In the head of a forging hammer, a closed tank catches the oil that each blow throws out. I need its floor, six a year.

Datum is the hammer's axis, with x along the rails and y across them. The head's face plates stand at x = −490 and +490 mm. The tank's two cross walls are 30 mm thick, with inner faces at y = −860 and −280 mm, and come down from the roof, 430 mm above the floor. A drain pipe of 115 mm outside diameter leaves downward at x = −300, y = −420.

The tank holds 245 l, and a blow adds 122 l in little more than half a second. The air above is squeezed to half its volume, so pressure jumps by about 0.17 MPa, up to 50 times a minute. Everything round it is welded structural steel.

Pressure that comes and goes with every blow asks for low stress at the welds. The floor is cut from S355 plate, like its neighbours, and is 30 mm thick. Held at its edges over 980 × 580 mm, it bends under 0.17 MPa to about 30 MPa.

In x it fills the 980 mm between the face plates and is welded to both. In y it is 640 mm wide, from −890 to −250 mm, so it reaches right under both 30 mm cross walls. They stand on it and are welded to it.

The drain hole is 117 mm across, which leaves 1 mm round the pipe for fitting before it is welded. It lies 140 mm from the nearer wall's inner face, clear of the corner seams. The plate has no other holes, so there is nothing else to seal.

CAD program (CadQuery, mm):

```python
"""Surge floor."""

import cadquery as cq

LEG_HALF = 520
LEG_T = 30
CROWN_STEPS = (-890, 570)
SURGE_END = -280
RETURN_D = 115
RETURN_AT = (-300, -420)

CROWN_INSIDE = 2 * (LEG_HALF - LEG_T)
FLOOR_END = SURGE_END + LEG_T

result = (
    cq.Workplane("XY")
    .workplane(offset=-LEG_T / 2)
    .moveTo(0, (CROWN_STEPS[0] + FLOOR_END) / 2)
    .rect(CROWN_INSIDE, FLOOR_END - CROWN_STEPS[0])
    .moveTo(*RETURN_AT)
    .circle((RETURN_D + 2) / 2)
    .extrude(LEG_T)
)
```
